Job: the shaft on which the toothed sector of a gauge movement swings, 26 degrees each way from its middle.

Heights start at the rear plate's front face. The rear plate is 0.8 mm thick. The front plate runs from 2.7 to 3.7, with a dial on it. Both have 0.7 mm pivot holes. The sector is 0.5 mm thick with a 1.0 mm bore; its rear face must stand at 1.1 and stay square to the shaft, and the two must turn as one.

A link pulls on the sector at a height of about 2, with up to 2 N when the gauge is overloaded. The pivots get no oil. Friction shows directly as reading error, so keep it low. We build 3,000 movements a year.

Low friction means thin pivots, and 2 N allows them. At 0.66 mm across, the front pivot takes about 1.4 N some 0.4 mm from its shoulder, or roughly 20 MPa.

The shaft is turned from 303, which cuts cleanly at this size and runs dry in the plates. The overall length is 3.9 mm. Each pivot enters its plate by 0.6 mm, so neither end stands out of its plate or touches the dial, and the ends are chamfered for assembly. The body's shoulders leave 0.1 mm to each plate.

The body is 0.96 mm, an easy fit in the sector's bore with room for solder. Behind it a 1.6 mm collar ends at 1.1. The sector rests on that face, which sets its height and holds it square while it is soldered.

The part in build123d (millimetres):

```python
"""Arbor."""

from build123d import *

UP = (Align.CENTER, Align.CENTER, Align.MIN)
PLAY = 0.04
BREAK, FINE_BREAK = 0.2, 0.1
DIAL_Z = 14.8
PLATE_T = 0.8
BRIDGE_T = 1
PLATE_GAP = 2.7
PIVOT_D = 0.7
END_SHAKE = 0.1
SECTOR_Z = 12.2
ARBOR_D, ARBOR_COLLAR_D = 1, 1.6
BRIDGE_Z = DIAL_Z - BRIDGE_T
FLOOR_Z = BRIDGE_Z - PLATE_GAP
PIVOT_L = PLATE_T - BREAK  # short of the rear plate's back

with BuildPart() as arbor:
    with Locations((0, 0, -PIVOT_L)):
        Cylinder((PIVOT_D - PLAY) / 2, PLATE_GAP + 2 * PIVOT_L, align=UP)
    chamfer(arbor.edges().filter_by(GeomType.CIRCLE), FINE_BREAK)
    with Locations((0, 0, END_SHAKE)):
        Cylinder((ARBOR_D - PLAY) / 2, PLATE_GAP - 2 * END_SHAKE, align=UP)
        Cylinder(ARBOR_COLLAR_D / 2, SECTOR_Z - FLOOR_Z - END_SHAKE, align=UP)

result = arbor.part
```
